- Along a robot's lower arm a 29 mm cable conduit lies in a channel between two cast rails. It needs protection from spatter, knocks and snagging.
- The rails' faces lie in one plane. Datum: midway between the lower pair of M5 threads in them.
- Lower threads: 50 mm to either side. Upper threads: 39 mm to either side, 292 mm up.
- The faces run from 46 mm below the datum to 302 mm above it. Over their outer edges the rails measure 160 mm at the bottom, 125 mm at the datum, 117 mm at 30 mm above it and 94 mm at the top.
- Conduit and clamps stay below the faces. The conduit's middle lies 12 mm to one side, and it enters at the lower end in an arc from outside.
- It comes off for service, and hands meet its edges.
- 1,500 a year.

The rails already give depth and a flat seat, so the guard can be a flat plate without bends. It is laser cut from 2 mm DC01 and painted.

It is 348 mm long, the full length of the faces. Its width follows the rails: 145 mm at the bottom, about 120 mm near the lower screws and 90 mm at the top. The edges stay at least 0.5 mm inside the castings' outline, where nothing can catch behind them. This sets the outline's corners beside the lower screws at 59 mm from the middle: at 61 mm, the edges would stand out past the rails from about 15 to 190 mm above the datum, by up to 0.7 mm a side.

The conduit comes in from outside at the lower end, so a straight edge would press on it. An arch with a 62 mm radius is cut there, 78 mm wide and 14 mm high. With its middle 12 mm off centre, the 29 mm conduit still lies within the arch.

Four 5.5 mm holes take M5 screws. The outline's edges are broken on both sides, as hands and conduit touch them.

The model, in CadQuery:

```python
"""Conduit guard. The origin is midway across, level with the bottom edge and 46 mm below the datum; y runs up the arm, and z = 0 lies on the rails."""

import cadquery as cq

CLEAR = {3: 3.4, 4: 4.5, 5: 5.5, 6: 6.6, 8: 9, 10: 11}
GUARD_LENGTH = 348
GUARD_T = 2
GUARD_SCREWS = [(side * x, s) for side in (-1, 1) for x, s in ((50, 46), (39, 338))]


def mirrored(half):
    return half + [(-x, y) for x, y in reversed(half)]


def make_conduit_guard():
    return (
        cq.Workplane("XY")
        .polyline(mirrored([(74, 0), (59, 44), (45, GUARD_LENGTH)]))  # stays inside the rails' outer edges
        .close()
        .extrude(GUARD_T)
        .edges("|Z exc (<Y or >Y)")
        .fillet(120)
        .edges("|Z and (<Y or >Y)")
        .fillet(4)
        .faces(">Z")
        .workplane(origin=(0, 0, 0))
        .pushPoints([(0, -48)])
        .circle(62)  # the arch that the conduit comes in under
        .cutThruAll()
        .pushPoints(GUARD_SCREWS)
        .hole(CLEAR[5])
    )


result = make_conduit_guard()
```
